This tray carries the control units in the bottom of a machine cabinet. Positions are from its middle, x across and y along.

It rests on two 100 mm wide tubes centred at x = ±263, which have M5 threads at y = ±400. Room is 620 × 1,000 mm.

Each unit has two 5.5 mm foot holes in line with y. Unit centre, hole spacing and mass:
- PC: (30, -240), 296 mm, 8 kg
- motion controller: (100, 290), 126 mm, 0.8 kg
- safety relay: (-130, 330), 116 mm, 0.4 kg
- power supply: (-110, 90), 311 mm, 2 kg
- two fuse blocks: (100, 120) and (100, -10), 86 mm, 0.3 kg each

Units are changed from above, with no access below. Sag should stay near 1 mm. The air is dry. One per machine, 100 a year.

A flat plate is enough, because the two tubes leave only 426 mm unsupported. The PC decides the thickness. Taking only the 280 mm strip beneath it, 80 N in mid-span bends 3 mm steel by 80 × 426³ / (48 × 210,000 × 630) = 1 mm. At 2 mm it would be over 3 mm.

The plate is 556 × 900 mm, so it reaches 15 mm past the screw lines on the tubes. It is laser-cut from galvanised DX51D, which needs no paint in dry air.

Nobody can hold a nut underneath, so the twelve unit holes are 6.4 mm, for M5 clinch nuts pressed in from below. The four holes to the tubes are 5.5 mm clearance. Corners are rounded to 8 mm for handling.

The model, in build123d:

```python
"""Control tray."""

from build123d import *

SHEET, BRACKET = 2, 3                               # covers; brackets and trays
CABINET_X = 315
TUBE = 100
SPINE_X = CABINET_X - SHEET - TUBE / 2
SPINE_TRAY_Y = (450, 1250)
CASES = {"Servo drive": (55, 170, 150), "Stepper drive": (55, 170, 120), "Industrial PC": (300, 280, 150),
         "Motion controller": (180, 110, 60), "Safety relay": (45, 100, 115), "Power supply": (127, 295, 65),
         "Contactor": (55, 90, 95), "Breaker": (72, 90, 75), "Branch breakers": (162, 90, 75), "Fuse block": (110, 70, 60),
         "Earth bar": (20, 120, 25), "Transformer": (360, 200, 205), "Vacuum pump": (180, 380, 190), "Air unit": (130, 70, 170)}
CONTROL_TRAY = {"Industrial PC": (30, -1090), "Motion controller": (100, -560), "Safety relay": (-130, -520),
                "Power supply": (-110, -760), "Fuse block": (100, -730), "Fuse block 2": (100, -860)}
CLINCH_HOLE = {4: 5.4, 5: 6.4}
CUT, MIDDLE = Mode.SUBTRACT, [(0, 0)]


def spot(axis, u, v, w):
    return {"X": (w, u, v), "Y": (u, w, v), "Z": (u, v, w)}[axis]


def grid(du, dv, u=0, v=0):
    """The corners of a du x dv rectangle about (u, v); a pair if one size is 0."""
    return sorted({(u + i * du / 2, v + j * dv / 2) for i in (-1, 1) for j in (-1, 1)})


def plane_of(axis, w):
    return {"X": Plane.YZ.offset(w), "Y": Plane.XZ.offset(-w), "Z": Plane.XY.offset(w)}[axis]


def rounds(axis, spots, d, a, b, mode=Mode.ADD):
    with BuildSketch(plane_of(axis, a)) as sketch:
        with Locations(*spots):
            Circle(d / 2)
    extrude(sketch.sketch, b - a, dir=spot(axis, 0, 0, 1), mode=mode)


def holes(axis, spots, d, a, b):
    rounds(axis, spots, d, a, b, CUT)


def pads(axis, spots, w, h, r, a, b, mode=Mode.ADD):
    """Rectangles with corners of radius r; slots if r is half the smaller size."""
    with BuildSketch(plane_of(axis, a)) as sketch:
        with Locations(*spots):
            if 2 * r == min(w, h):
                SlotOverall(max(w, h), min(w, h), rotation=90 * (h > w))
            elif r:
                RectangleRounded(w, h, r)
            else:
                Rectangle(w, h)
    extrude(sketch.sketch, b - a, dir=spot(axis, 0, 0, 1), mode=mode)


def piece_at(name):
    """The piece that stands at a named place on a tray."""
    return name.removesuffix(" 2")


def case_holes(name, x=0, y=0):
    return grid(0, CASES[name][1] + 16, x, y)


units = CONTROL_TRAY

middle = -sum(SPINE_TRAY_Y) / 2
with BuildPart() as part:
    pads("Z", MIDDLE, 2 * SPINE_X + 30, 900, 8, 0, BRACKET)
    holes("Z", grid(2 * SPINE_X, SPINE_TRAY_Y[1] - SPINE_TRAY_Y[0]), 5.5, 0, BRACKET)
    holes("Z", [p for name, (x, y) in units.items() for p in case_holes(piece_at(name), x, y - middle)], CLINCH_HOLE[5], 0, BRACKET)

result = part.part
```
